On top of a sheet-metal channel behind a sprayer's tank, we need a seat for the pump, its hose manifold and an aerial. Datum is the channel's middle, on the pump's centre line. The channel is 220 mm wide; its back lies 31 mm behind that line and its flanges end 19 mm in front. The pump, about 1.2 kg with its regulator, takes M4 screws from below at -82 and 30 across, 14 in front and 8 behind; its feet are tapped 10.5 deep. Its 19 mm inlet points down at -60, 3 in front. The manifold's two M4 screws are at -161 and -144. A 10 mm hose goes down at 100, and the pump's 7 mm lead at -121, with a larger plug already fitted; a slit rubber grommet, 10 mm inside and for a 14 mm hole, goes round the lead there. The aerial has an M12 thread and stands at 128. Mast tubes leave 184 mm either side, and the tank 42 in front. It shakes and gets wet; we build 300 a year.

Everything here stands on one level, so a flat plate will do, laser cut from 3 mm S235 and welded to the channel's back and flanges. The welds along three sides keep it stiff under the shaking pump, and it is coated together with the channel.

It is 316 mm long and 62 deep. It overhangs the channel by 62 mm on the manifold's side and 34 on the aerial's, where the loads are light. With M4 × 12 screws the 3 mm leave 9 mm of thread in the feet, short of their bottom.

The inlet gets a 22 mm hole, the aerial 12.5, and hose and lead 14 each. The lead's plug would not pass a closed hole, so an 8 mm slot runs in from the front edge and the lead is laid in sideways. The slit grommet then snaps into the hole, keeps the lead off the steel edge and stops it from shaking back out through the slot.

The model, in CadQuery:

```python
"""Pump shelf. Welded onto the stand's web and flanges. The origin lies on its underside, below the pump."""

import cadquery as cq

SHELF_T = 3
SHELF_X = (-172, 144)
SHELF_Y = (333, 395)
RETURN_AT = (100, 176)
PUMP_Y = 360
PUMP_IN_X = -60
PUMP_LEAD_X = -121
MANIFOLD_X = -158
PUMP_SCREWS = [(x, y) for x in (-82, 30) for y in (-14, 8)]
MANIFOLD_SCREWS = [(MANIFOLD_X + x, 0) for x in (-3, 14)]
PUMP_DUCT_D = 14
REAR_AERIAL_X = 128
AERIAL_THREAD = 12

PUMP_IN = (PUMP_IN_X, -3, -16)

t, (x0, x1), (y0, y1) = SHELF_T, SHELF_X, [y - PUMP_Y for y in SHELF_Y]

result = (
    cq.Workplane("XY", origin=(x0, y0, 0))
    .box(x1 - x0, y1 - y0, t, centered=False)
    .edges("|Z")
    .fillet(5)
    .faces(">Z")
    .workplane(origin=(0, 0, 0))
    .pushPoints(PUMP_SCREWS + MANIFOLD_SCREWS)
    .hole(4.5)
    .pushPoints([PUMP_IN[:2]])
    .hole(22)
    .pushPoints([(PUMP_LEAD_X, 0), (RETURN_AT[0], 0)])
    .hole(PUMP_DUCT_D)
    .pushPoints([(PUMP_LEAD_X, y0 / 2)])
    .rect(8, -y0)
    .cutThruAll()  # the pump's lead is laid in from the side, with its plug on
    .pushPoints([(REAR_AERIAL_X, 0)])
    .hole(AERIAL_THREAD + 0.5)
)
```
